This part carries a 5.3 kg vertical motor on a flat machined base and lets its belt be slackened and tensioned. Take the motor's axis in its working position as datum, with y pointing away from the driven pulley.

The motor's face has a spigot 60 across and 3 long, and four M6 threads on an 85 circle at 45°. The base has M8 threads at x ±70, y ±38. The motor must move 12 towards the driven pulley to free the belt, and 18 away to tension it. A fixed block with its front face at y 88 holds an M6 jack screw at x −44, 16 above the base, which pulls the motor back. The belt pulls with up to 300 N, 20 below the base's top. Cable tie anchors stand on the base beside the plate from x 83, and other equipment begins at x 94. Dry, indoors; 120 a year.

One laser-cut plate of S235, 164 × 136 × 6, does it with a single bend. Four slots 9 wide allow 30 mm of movement, offset so that 12 lies one way and 18 the other. With the motor fully back, the rear edge is at 86, still 2 clear of the block.

The motor's screws are countersunk from below, so the plate slides flat on the base. The central hole is 60.4 for the spigot.

For the jack screw I bend up a tab 22 wide and 32 high, flush with the rear edge, and tap it M6 at a height of 16. If the jack alone held the belt's 300 N, the bend would see 300 × 13 / (22 × 6² / 6) = 30 MPa, which is low for this steel. Relief cuts on both sides let the tab bend at an inside radius of 6 without tearing the plate. It is zinc plated.

The model, in build123d:

```python
"""Motor plate."""

from build123d import *

MOTOR_SPIGOT = 60
MOTOR_BOLT_R = 42.5
MOTOR_PLATE, MOTOR_SLOTS = (164, 136, 6), (140, 76, 2, 2)
MOTOR_SLACKEN, MOTOR_TAKE_UP = 12, 18  # the motor slides forward to free the belt, and back to tension it
PULL_TAB_W, PULL_TAB_H, PULL_TAB_R, PULL_TAB_CORNER = 22, 32, 6, 3  # bent up flush with the motor plate's rear edge
PULL_TAB_ROOT = MOTOR_PLATE[1] / 2 - MOTOR_PLATE[2] - PULL_TAB_R
TENSION_AT = (-44, 386)  # the block's middle; only x is used here, as this y counts from the driven pulley's axis
JACK_H = 16
CLEAR = {3: 3.4, 4: 4.5, 5: 5.5, 6: 6.6, 8: 9}
DOWN = (Align.CENTER, Align.CENTER, Align.MAX)
CUT = Mode.SUBTRACT
FLIP = Rot(180, 0, 0)


def section(*points):
    """Half section of a round piece: (radius, height), or (radius, height, rounding)."""
    with BuildSketch() as half:
        Polygon(*[point[:2] for point in points], align=None)
        for r, z, rounding in (point for point in points if len(point) == 3):
            fillet(half.vertices().sort_by_distance((r, z, 0))[0], rounding)
    return Plane.XZ * half.sketch


def sunk(d, depth):
    """A clearance hole, down from z = 0, countersunk for ISO 10642."""
    head, r = 1.12 * d, CLEAR[d] / 2
    with BuildPart() as hole:
        revolve(section((0, 0), (head, 0), (r, r - head), (r, -depth), (0, -depth)), Axis.Z)
    return hole.part


def motor_plate_outline(tab_length=0):
    """The motor plate from above, with so much of its tab lying flat."""
    relief = MOTOR_PLATE[2]
    with BuildSketch() as outline:
        RectangleRounded(*MOTOR_PLATE[:2], 8)
        with Locations((TENSION_AT[0], PULL_TAB_ROOT)):
            Rectangle(PULL_TAB_W + 2 * relief, MOTOR_PLATE[1], align=(Align.CENTER, Align.MIN), mode=CUT)
            with GridLocations(PULL_TAB_W + relief, 0, 2, 1):
                Circle(relief / 2, mode=CUT)
            if tab_length:
                Rectangle(PULL_TAB_W, tab_length, align=(Align.CENTER, Align.MIN))
        Circle(MOTOR_SPIGOT / 2 + 0.2, mode=CUT)
        with Locations((0, (MOTOR_SLACKEN - MOTOR_TAKE_UP) / 2)), GridLocations(*MOTOR_SLOTS):
            SlotCenterToCenter(MOTOR_SLACKEN + MOTOR_TAKE_UP, CLEAR[8], rotation=90, mode=CUT)
    return outline.sketch


t = MOTOR_PLATE[2]
x, outside = TENSION_AT[0], PULL_TAB_R + t
with BuildPart() as plate:
    extrude(motor_plate_outline(), t)
    revolve(plate.faces().sort_by_distance((x, PULL_TAB_ROOT, t / 2))[0], Axis((0, PULL_TAB_ROOT, outside), (1, 0, 0)), 90)
    extrude(plate.faces().sort_by(Axis.Z)[-1], PULL_TAB_H - outside)
    fillet(plate.edges().filter_by(Axis.Y).group_by(Axis.Z)[-1], PULL_TAB_CORNER)
    with Locations(Pos(x, PULL_TAB_ROOT + outside, JACK_H) * Rot(-90, 0, 0)):  # tapped M6
        Cylinder(6 / 2, t, align=DOWN, mode=CUT)
    with Locations(FLIP), PolarLocations(MOTOR_BOLT_R, 4, 45):
        add(sunk(6, t), mode=CUT)

result = plate.part
```
